The rear axle of a 1.4 t laden robot swings on a lengthwise pin. Its backbone is an upright steel keel, 20 mm thick and 510 long, lying across the robot. We need the piece on top of the keel that takes a caster at each end.

Datum: the middle of the keel's top edge. The casters' swivels are 320 mm to the left and right and 26 mm ahead. Their top plates are 120 mm square and 6 thick, seat from below level with the keel's top edge, and take four M10 × 16 screws on a 102 mm square. The wheels trail 30 mm and may point any way.

At worst each caster pushes up with 3.9 kN. The axle tilts up to 1.65° before steel meets steel, and a fixed sheet ledge lies 31 mm above the keel's top edge. The fixed web that holds the pin's front end has its near face 24 mm ahead of the keel's middle, and rises 5 mm above the keel's top edge as far as 130 mm to each side; from there it slopes down to 35 mm below that edge at its ends, 210 mm out. Dry indoor floors. One per robot, 150 a year.

This is a flat piece in bending, so one laser-cut S355 plate does it, 15 mm thick.

The critical section is where the keel ends, 255 mm out. With the wheel trailing outward the lever is 95 mm, and the plate is 114 mm wide there: 3,900 × 95 / 4,290 mm³ = 86 MPa.

Between the casters the keel carries the bending, so the plate narrows to a 40 mm spine. That leaves 10 mm on each side of the keel for a fillet weld, and 4 mm between the spine and the web ahead. The ends widen to 120 mm squares over the casters' plates, and the outline's corners are rounded by 8 mm.

The eight M10 holes are tapped in the plate; the screws engage 10 mm and need no nuts above. At full tilt the outer edge rises 11 mm, so plate and tilt use 26 of the 31 mm.

CAD program (CadQuery, mm):

```python
"""Swing plate. Lies on the keel, and seats a caster at each end; its origin is over the keel's middle."""

import cadquery as cq

CASTER_PLATE = 120
CASTER_PITCH = 102
SWING_X = 526
SWING_CASTER = (500, 320)
SWING_PLATE_T, SPINE_W, SPINE_L = 15, 40, 380


def grid(x, y):
    return [(sx * x / 2, sy * y / 2) for sx in (-1, 1) for sy in (-1, 1)]


x, y = SWING_CASTER[0] - SWING_X, SWING_CASTER[1]
half = [(SPINE_W / 2, SPINE_L / 2), *[(x + sx * CASTER_PLATE / 2, y + sy * CASTER_PLATE / 2) for sx, sy in ((1, -1), (1, 1), (-1, 1), (-1, -1))], (-SPINE_W / 2, SPINE_L / 2)]
plate = (
    cq.Workplane("XY")
    .polyline([*half, *[(x, -y) for x, y in reversed(half)]])
    .close()
    .extrude(SWING_PLATE_T)
    .edges("|Z")
    .fillet(8)
    .faces(">Z")
    .workplane(origin=(0, 0, 0))
    .pushPoints([(x + dx, cy + dy) for cy in (-y, y) for dx, dy in grid(CASTER_PITCH, CASTER_PITCH)])
    .hole(10)
)

result = plate
```
